Please design the guard and lifting handle on top of our paint tank. Datum: the tank's axis and the top of the lid's flat band. The band runs from 108 to 137 mm radius, with its outer 10 mm rounded off, and is the only place to stand on. Clamp lugs, 24 mm wide, occupy it from 118 mm outward at 0, 90, 180 and 270°. The wing nut over each lug, centred 148 mm out, sweeps a circle of 36 mm radius. In the middle stands an air motor, 58 mm in radius and 171 mm high; other fittings are up to 106 mm high. The filler plug, 42 mm across, lies 78 mm out at 45° and must stay open to a pouring can. Nothing may rise above 245 mm. The painter lifts the lid by this piece, and sooner or later someone lifts the full tank: 320 N, straight up along the axis. 1,200 a year.

One 10 mm rod of S355, bent and welded to the band at both ends, does both jobs. Most of it is a ring of 131 mm radius at motor height, open towards the filler plug. It gives a grip from the back and both sides, and takes knocks meant for the motor there. The top is about 188 mm above the band.

The feet stand 94 mm either side of the plug's centreline, between the clamp lugs. The legs splay by 9°, because the ring is wider than the feet. The whole hoop leans back by 8.5°, which moves the ring 27 mm away from the filler; the legs themselves then lean back by 6.8°.

Seen from the side, the feet stand 62 mm in front of the axis, so a full tank bends each leg forwards with 320 × 62 / 2 = 9.9 N m, or 101 MPa. The margin is for an uneven grip, which still needs a test.

Both bends have a 12 mm radius, with straights of 20 and 175 mm beside them for the bender's clamps.

The part in FreeCAD (millimetres):

```python
"""Hoop, drawn upright: the ring lies flat at z = 0 with its centre at the origin, x points to the filler plug and z up.

On the lid the whole hoop leans back by 8.5°, and its feet stand on the band, 62 mm in front of the tank's axis.
"""

import FreeCAD as App
import Part
from FreeCAD import Vector
from math import cos, radians, sin, sqrt

d = 10
ring = 131
gap = 79
straight = 20
bend = 12
leg = 175
splay = 9


def polar(bearing, r):
    return r * cos(radians(bearing)), r * sin(radians(bearing))


def hoop_leg():
    """One end of the ring: where it leaves the circle, its heading there, and the way down the leg."""
    out, ahead = Vector(*polar(gap, 1)), Vector(*polar(gap - 90, 1))
    down = out * -sin(radians(splay)) - Vector(0, 0, cos(radians(splay)))
    return out * ring, ahead, down


def hoop_end(start, knee, mid, ankle, foot):
    """The straight, the bend and the leg at one end of the ring."""
    return [
        Part.makeLine(start, knee),
        Part.Arc(knee, mid, ankle).toShape(),
        Part.makeLine(ankle, foot),
    ]


start, ahead, down = hoop_leg()
knee = start + ahead * straight
center = knee + down * bend
mid = center + (ahead - down) * (bend / sqrt(2))
ankle = center + ahead * bend
foot = ankle + down * leg

points = [start, knee, mid, ankle, foot]
mirrored = [Vector(p.x, -p.y, p.z) for p in points]

# from one foot, round the back of the ring, to the other foot
near = [
    Part.makeLine(foot, ankle),
    Part.Arc(ankle, mid, knee).toShape(),
    Part.makeLine(knee, start),
]
arc = Part.Arc(start, Vector(-ring, 0, 0), mirrored[0]).toShape()
path = Part.Wire(near + [arc] + hoop_end(*mirrored))

profile = Part.Wire(Part.makeCircle(d / 2, foot, down))
result = path.makePipeShell([profile], True, False)
Part.show(result)
```
